- A cross shaft that turns 60° to raise a robot's load platform. Levers are welded to it in pairs and must all stand at fixed angles to each other.
- Datum: the shaft's middle. Lever pairs, each 42 mm wide overall, are centred at ±170 mm, at −115 mm and, on one of the two shafts, at +115 mm.
- Bearings are centred at ±214 mm and 20 mm wide, on separate 25 mm journals with a press-fit shank 40 mm long and a 2 mm collar. Leave 1 mm of float at each end.
- The drive pulls with 12 kN at +115 mm, on a 60 mm lever; the torque reaches 700 N m. Half of it goes on to the other shaft through a tie at −115 mm, which pushes this shaft the same way with 5.8 kN.
- A fixed plate passes the shaft at a radius of 33 mm, between +53 and +68 mm.
- Yearly need: 600.

Bending decides the diameter. 12 kN at 99 mm from one bearing and 329 mm from the other give 12 × 99 × 329 / 428 = 913 N m. The tie's push adds up to 5.8 × 99 × 99 / 428 = 133 N m there, which makes 1046 N m. In a 55 mm bar that is 64 MPa, modest enough for a section with welds across it. The torque adds at most 21 MPa of shear, and the fixed plate stays 5.5 mm clear.

Bright S355 bar is sawn to 402 mm and needs no turning outside. From 94 mm outward each end has a flat, 24.5 mm from the axis. Matching flats in the levers' holes set every angle without a fixture, and the ends of the flats stop the levers at ±115 mm. At full lift the flat nearly faces the drive's pull, where it costs 6% of the section modulus and brings the bending stress to 68 MPa at most, which is still modest.

Welding pulls the bar, so bearing seats on the shaft itself would go out of true. Each end has a 25 mm hole 45 mm deep instead, reamed after welding, for the journals.

CAD program (CadQuery, mm):

```python
"""Lift shaft. The innermost levers stop against the ends of its flats."""

import math
import cadquery as cq


def tan(degrees):
    return math.tan(math.radians(degrees))


SIDES = (-1, 1)  # left, right
LEAD_IN = 0.5
SHAFT_D, SHAFT_L = 55, 402  # the drive and the tie bend it by 68 MPa at most at its welds
FLAT_AT = 24.5
LEVER_T = 10
CLEVIS_GAP = 22
ROD_Y = 115
CLEVIS_W = CLEVIS_GAP + 2 * LEVER_T
SHAFT_BEARING = (25, 42, 20, 16, 35.5)  # ISO 12240-1 GE25: bore, outside, widths, ball
JOURNAL_HOLE = 45

start, r = ROD_Y - CLEVIS_W / 2, SHAFT_BEARING[0] / 2
shaft = cq.Workplane("XY").circle(SHAFT_D / 2).extrude(SHAFT_L / 2, both=True)
for side in SIDES:
    flat = (
        cq.Workplane("XY", origin=(FLAT_AT + SHAFT_D / 2, 0, side * start))
        .rect(SHAFT_D, SHAFT_D)
        .extrude(side * (SHAFT_L / 2 - start))
    )
    hole = [(0, 0), (r + LEAD_IN, 0), (r, LEAD_IN), (r, JOURNAL_HOLE), (0, JOURNAL_HOLE + r / tan(59))]
    journal = (
        cq.Workplane("XZ")
        .polyline([(x, side * (SHAFT_L / 2 - depth)) for x, depth in hole])
        .close()
        .revolve(360, (0, 0, 0), (0, 1, 0))
    )
    shaft = shaft.cut(flat).cut(journal)

result = shaft
```
